- Joins one battery cable to one end of a bolt-down strip fuse, 60 A; 200,000 a year.
- x runs from the fuse's middle outward, z up from the plastic deck the part stands on.
- Fuse tab: flat at z 15, from x 10 to 21, up to 12 wide, held by an M5 × 6 screw at x 15 through 1.2 mm of washer and tab.
- Cable: axis at z 6.8, entering at x 31.5; 21 mm² bare, 10 mm over the insulation. An M6 × 10 set screw at x 24.8 clamps it from above.
- Thinner cables use a loose sleeve, 8.8 long, 8.3 across at its inner end and widening 1° a side, with a flat 3.6 above its axis.
- Deck: 1.7 thick; window x 22.5 to 30.5, 10.2 wide, its top edge chamfered 0.3; 3.4 hole at x 18 for an M3 screw from below, reaching 5.5 above the deck. Free depth under the deck's top: 4.9.
- Both upper screws are tightened to 3 N m; the cable may pull upward.

Seat, cable bore and foot in one piece suit die-cast zinc, nickel plated. More than 100 mm² of metal carries the current, so zinc's resistance costs little.

The cable bore is 8.5 mm at its floor and widens at 1°, which serves both draft and sleeve. Its roof is flat, 3.7 mm over the axis. That keys the sleeve and gives the M6 thread 4.1 mm. About 2,500 N at 3 N m means 2,500 / (0.75π × 6 × 4.1) = 43 MPa of thread shear.

Only 2.4 mm of metal lies under the bore, too little for a screw. A hollow tenon, 6.8 × 10 × 4 mm, goes through the window there instead, and its 1 mm toe hooks under the deck against cable lift. The M3 thread sits inboard, where the metal is deep.

The seat starts at x 10 but the foot only at x 15.3; the slope between them and two pockets save metal. Threads are tapped after casting.

The part in FreeCAD (millimetres):

```python
"""Block."""

from math import radians, sin, tan
import FreeCAD as App
import Part
from FreeCAD import Vector

DRAFT, PLAY = 1, 0.1
PITCH = {3: 0.5, 5: 0.8, 6: 1}
FUSE_PITCH = 30
FUSE_THREAD = 5
DECK_Z = 5.4
UNDER_Z = 3.7
SEAT_X, FOOT_X, FACE_X, BLOCK_W, BLOCK_H = 10, 15.3, 31.5, 13.6, 15
SLOPE_Z0, SLOPE_Z1, KNEE_R, BEVEL, BLOCK_R, BLOCK_DRAFT = 2.5, 10.8, 3, 1.7, 0.4, 0.5
BORE_Z, MOUTH_D, MOUTH_L = 6.8, 10.4, 2.1
BORE_D, BORE_L = 8.5, 11  # at its floor, for 4 AWG cable
BORE_FLAT = 3.7  # a flat roof keys the sleeve and lengthens the set screw's thread
SET_X, SET_THREAD, SET_SINK = 24.8, 6, 6.7
FUSE_TAP_L = 6
FIX_X = 18
FIX_THREAD = 3
FIX_TAP_L = 6.3
CORE_Y, CORE_D, CORE_H = 4.1, 2.8, 8
TENON_X, TENON_L, TENON_W, TENON_H, TENON_R, TENON_WALL, ROOT_R = 27, 6.8, 10, 4, 1, 1.8, 0.3  # takes the hex key's 3 N m into the base
TOE_L, TOE_W, TOE_LEAD = 1, 7, 0.2  # slides under the deck and holds the cable's end down
SLEEVE_X = FACE_X - BORE_L
TAPER = tan(radians(DRAFT))
DRILL_POINT = 0.3  # of a drill's diameter
ALONG_BORE = App.Rotation(Vector(0, 1, 0), 90) * App.Rotation(Vector(0, 0, 1), 180)
UP, DOWN = Vector(0, 0, 1), Vector(0, 0, -1)


def rounded(corners):
    """A polygon whose corners (x, y, radius) are rounded."""
    points = [Vector(x, y, 0) for x, y, radius in corners]
    arcs = []
    for i, (x, y, radius) in enumerate(corners):
        p = points[i]
        if not radius:
            arcs.append((p, p, p))
            continue
        a = (points[i - 1] - p).normalize()
        b = (points[(i + 1) % len(points)] - p).normalize()
        half = a.getAngle(b) / 2
        reach = radius / tan(half)
        middle = p + (a + b).normalize() * (radius / sin(half) - radius)
        arcs.append((p + a * reach, middle, p + b * reach))
    edges = []
    for i, (start, middle, end) in enumerate(arcs):
        if corners[i][2]:
            edges.append(Part.Arc(start, middle, end).toShape())
        edges.append(Part.LineSegment(end, arcs[(i + 1) % len(arcs)][0]).toShape())
    return Part.Wire(edges)


def upright(corners):
    """A rounded polygon's face, stood up on the XZ plane."""
    return Part.Face(rounded(corners).rotated(Vector(0, 0, 0), Vector(1, 0, 0), 90))


def across(corners, reach):
    """An upright polygon, extruded by reach to both sides."""
    return upright(corners).translated(Vector(0, -reach, 0)).extrude(Vector(0, 2 * reach, 0))


def tenon(grow=0):
    """The outline (x, length, width, radius) of a block's tenon at its tip."""
    return TENON_X, TENON_L + 2 * grow, TENON_W + 2 * grow, max(TENON_R + grow, BLOCK_R)


def drafted(outline, floor, top, angle):
    """An outline from floor to top, its walls leaning in by angle."""
    x, length, width, radius = outline
    lean = abs(top - floor) * tan(radians(angle))
    wires = []
    for z, inset in ((floor, 0), (top, lean)):
        l, w, r = length / 2 - inset, width / 2 - inset, radius - inset
        wire = rounded([(x + l, w, r), (x - l, w, r), (x - l, -w, r), (x + l, -w, r)])
        wires.append(wire.translated(Vector(0, 0, z)))
    return Part.makeLoft(wires, True, True)


def tap_drill(thread, tap_l):
    """Diameter and depth of the drilled hole for a blind thread."""
    return thread - PITCH[thread], tap_l + 1.5 * PITCH[thread]


tapped = True

cable_bore = Part.makeCone(BORE_D / 2, BORE_D / 2 + BORE_L * TAPER, BORE_L)
cable_bore = cable_bore.cut(across([(BORE_FLAT, 0, 0), (BORE_D, 0, 0), (BORE_D, BORE_L, 0),
                                    (BORE_FLAT + BORE_L * TAPER, BORE_L, 0)], BORE_D))
cable_bore = cable_bore.makeFillet(BLOCK_R, [e for e in cable_bore.Edges if e.BoundBox.ZMax < PLAY])
# A wider mouth takes the insulation
step = BORE_L - MOUTH_L
mouth = upright([(0, step, 0), (MOUTH_D / 2 - 2 * MOUTH_L * TAPER, step, BLOCK_R), (MOUTH_D / 2, BORE_L, 0), (0, BORE_L, 0)])
cable_bore = cable_bore.fuse(mouth.revolve(Vector(0, 0, 0), UP, 360)).removeSplitter()

block = drafted((FACE_X / 2, FACE_X, BLOCK_W, BLOCK_R), BLOCK_H, 0, BLOCK_DRAFT)
# The seat overhangs the foot, and the edge above the bore is bevelled
block = block.cut(across([(0, 0, 0), (FOOT_X + SLOPE_Z0 * TAPER, 0, 0), (FOOT_X, SLOPE_Z0, KNEE_R),
                          (SEAT_X + (BLOCK_H - SLOPE_Z1) * TAPER, SLOPE_Z1, KNEE_R), (SEAT_X, BLOCK_H, 0), (0, BLOCK_H, 0)], BLOCK_W))
block = block.cut(across([(FACE_X, BLOCK_H - BEVEL, 0), (FACE_X, BLOCK_H, 0), (FACE_X - BEVEL, BLOCK_H, 0)], BLOCK_W))
block = block.makeFillet(BLOCK_R, [e for e in block.Edges
                                   if e.CenterOfMass.x < FOOT_X + PLAY and e.BoundBox.ZLength > PLAY])
block = block.cut(cable_bore.transformed(App.Placement(Vector(SLEEVE_X, 0, BORE_Z), ALONG_BORE).toMatrix()))
# Two pockets core out the foot
core = Part.makeCone(CORE_D / 2, CORE_D / 2 - 2 * CORE_H * TAPER, CORE_H)
core = core.makeFillet(BLOCK_R, [e for e in core.Edges if e.BoundBox.ZMin > CORE_H - PLAY])
for y in (CORE_Y, -CORE_Y):
    block = block.cut(core.translated(Vector(FIX_X, y, 0)))
# Hollow tenon under the bore, with its toe
block = block.fuse(drafted(tenon(), -TENON_H, 0, -DRAFT)).removeSplitter()
block = block.cut(drafted(tenon(-TENON_WALL), -TENON_H, 0, 3 * DRAFT))
roots = [e for e in block.Edges
         if abs(e.CenterOfMass.z) < PLAY
         and abs(e.CenterOfMass.x - TENON_X) < TENON_L / 2 + PLAY
         and abs(e.CenterOfMass.y) < TENON_W / 2 + PLAY]
block = block.makeFillet(ROOT_R, roots)
heel, top = TENON_X + TENON_L / 2, UNDER_Z - DECK_Z - PLAY / 2
toe = across([(heel, -TENON_H, 0), (heel + TOE_L, -TENON_H, 0), (heel + TOE_L, top - TOE_LEAD, 0),
              (heel + TOE_L - TOE_LEAD, top, 0), (heel, top, 0)], TOE_W / 2)
block = block.fuse(toe).removeSplitter()
if tapped:
    place = Vector(SET_X, 0, BLOCK_H)
    block = block.cut(Part.makeCylinder(SET_THREAD / 2, BLOCK_H - BORE_Z, place, DOWN))
    block = block.cut(Part.makeCone(SET_SINK / 2, 0, SET_SINK / 2, place, DOWN))
    for place, way, thread, tap_l in ((Vector(FUSE_PITCH / 2, 0, BLOCK_H), DOWN, FUSE_THREAD, FUSE_TAP_L),
                                      (Vector(FIX_X, 0, 0), UP, FIX_THREAD, FIX_TAP_L)):
        d, depth = tap_drill(thread, tap_l)
        block = block.cut(Part.makeCylinder(thread / 2, tap_l, place, way))
        block = block.cut(Part.makeCylinder(d / 2, depth, place, way))
        block = block.cut(Part.makeCone(d / 2, 0, DRILL_POINT * d, place + way * depth, way))

result = block
Part.show(result)
```
